Design the support that stands between a hot steam vessel and the sheet-metal base of its cabinet. Three are used per machine, at 120° to each other: 1,800 a year.

Heights are from the base's top face, radii from the vessel's axis.
- Vessel's underside: a crown of 403 mm radius, centred on the axis at height 486.5 mm, then a knuckle of 43 mm radius, centred at radius 160 and height 164 mm. Its seam to the shell lies at height 176 mm; keep away from that.
- Base: two M6 bolts from above, 168 and 197 mm out along the support's radius and 23 mm clockwise of it, seen from above. Their washers are 11 mm across.
- The cabinet's deck is later passed over the vessel from below, so everything must fit inside a 432 mm circle.

One support may carry 600 N when someone leans on the open lid. The vessel reaches 134 °C, the base about 55 °C, and little heat should cross.

The load is small, 600 N, so stiffness, heat and welding shape this part. It is one piece of 4 mm 304 sheet, laser-cut and bent once, and it welds to the stainless vessel without a change of alloy.

The upright stands along the radius, where the sheet is stiff. Three of them at 120° brace the vessel in every direction. Its top is cut to the curve of crown and knuckle, from radius 155 mm outward, so the weld has a close joint. It ends at height 149 mm, 27 mm below the vessel's seam.

Thin stainless also holds back heat. Over 55 mm of width and about 120 mm of height, 16 × 0.004 × 0.055 × 80 / 0.12 = 2.3 W reach the base.

The foot is bent to the bolts' side, 55 mm long, and its outermost corner lies at radius 213 mm, inside the deck's 216. Its 7 mm holes leave 0.5 mm round the bolts for the scatter of welding.

The model, in build123d:

```python
"""Leg. Stands radially under the bottom; its origin lies on the vessel's axis, 96.3 mm above the base's top face."""

from math import asin, cos, sin, sqrt
from build123d import *

CAB_Z = 90
SHEET = 1
BASE_T = 3
BASE_Z = CAB_Z + SHEET
BASE_TOP = BASE_Z + BASE_T
BORE_R = 200
SHELL_Z = 270
HEAD_T, CROWN_R, KNUCKLE_R, SKIRT, HEAD_FLAT = 3, 400, 40, 12, 88  # torispherical bottom
KNUCKLE_Z = SHELL_Z - SKIRT
CROWN_Z = KNUCKLE_Z + sqrt((CROWN_R - KNUCKLE_R) ** 2 - (BORE_R - KNUCKLE_R) ** 2)
FLOOR_Z = CROWN_Z - sqrt(CROWN_R**2 - HEAD_FLAT**2)
PLATE_D = 160
LEG_T = 4
LEG_IN = 155
LEG_OUT = 210
LEG_FOOT = 34
LEG_HOLES = [(168, -23), (197, -23)]
UP = (Align.CENTER, Align.CENTER, Align.MIN)
CUT = Mode.SUBTRACT


def rod(d, z0, z1, mode=Mode.ADD):
    with Locations((0, 0, z0)):
        Cylinder(d / 2, z1 - z0, align=UP, mode=mode)


def folded(corner, out, up, length, height, t, wider=0):
    """A right-angled flange with an inner radius of t. The sheet runs along out to the outside corner and rises along up."""
    plane = Plane(corner, x_dir=out, z_dir=Vector(out).cross(Vector(up)))
    with BuildPart() as part:
        with BuildSketch(plane):
            with Locations((-2 * t, 2 * t)):
                Circle(2 * t)
                Circle(t, mode=CUT)
                Rectangle(2 * t, 2 * t, align=(Align.MIN, Align.MAX), mode=Mode.INTERSECT)
        extrude(amount=length / 2, both=True)
        with BuildSketch(plane):
            with Locations((0, 2 * t)):
                Rectangle(t, height - 2 * t, align=(Align.MAX, Align.MIN))
        extrude(amount=length / 2 + wider, both=True)
    return part.part


def head_skin(t):
    """The bottom's section from the centre hole to the rim, t outside its inner face."""
    slope = asin((BORE_R - KNUCKLE_R) / (CROWN_R - KNUCKLE_R))
    flat = (sqrt((CROWN_R + t) ** 2 - (CROWN_Z - FLOOR_Z + t) ** 2), -t)
    knuckle = ((CROWN_R + t) * sin(slope), CROWN_Z - FLOOR_Z - (CROWN_R + t) * cos(slope))
    with BuildLine() as skin:
        Line((PLATE_D / 2 + 0.1, -t), flat)
        RadiusArc(flat, knuckle, -CROWN_R - t)
        RadiusArc(knuckle, (BORE_R + t, KNUCKLE_Z - FLOOR_Z), -KNUCKLE_R - t)
        Line((BORE_R + t, KNUCKLE_Z - FLOOR_Z), (BORE_R + t, SHELL_Z - FLOOR_Z))
    return skin.wire()


skin = head_skin(HEAD_T)
with BuildPart() as leg:
    with BuildSketch(Plane.XZ):
        with Locations((LEG_IN, BASE_TOP - FLOOR_Z + 2 * LEG_T)):
            Rectangle(LEG_OUT - LEG_IN, KNUCKLE_Z - 15 - BASE_TOP - 2 * LEG_T, align=Align.MIN)
        with BuildLine():
            add(skin)
            Polyline(skin @ 1, (0, (skin @ 1).Y), skin @ 0)
        make_face(mode=CUT)
    extrude(amount=LEG_T / 2, both=True)
    add(folded(((LEG_IN + LEG_OUT) / 2, LEG_T / 2, BASE_TOP - FLOOR_Z), (0, 0, -1), (0, -1, 0), LEG_OUT - LEG_IN, LEG_FOOT + LEG_T / 2, LEG_T))
    with Locations(*[(x, y, BASE_TOP - FLOOR_Z) for x, y in LEG_HOLES]):
        rod(7, 0, LEG_T, CUT)

result = leg.part
```
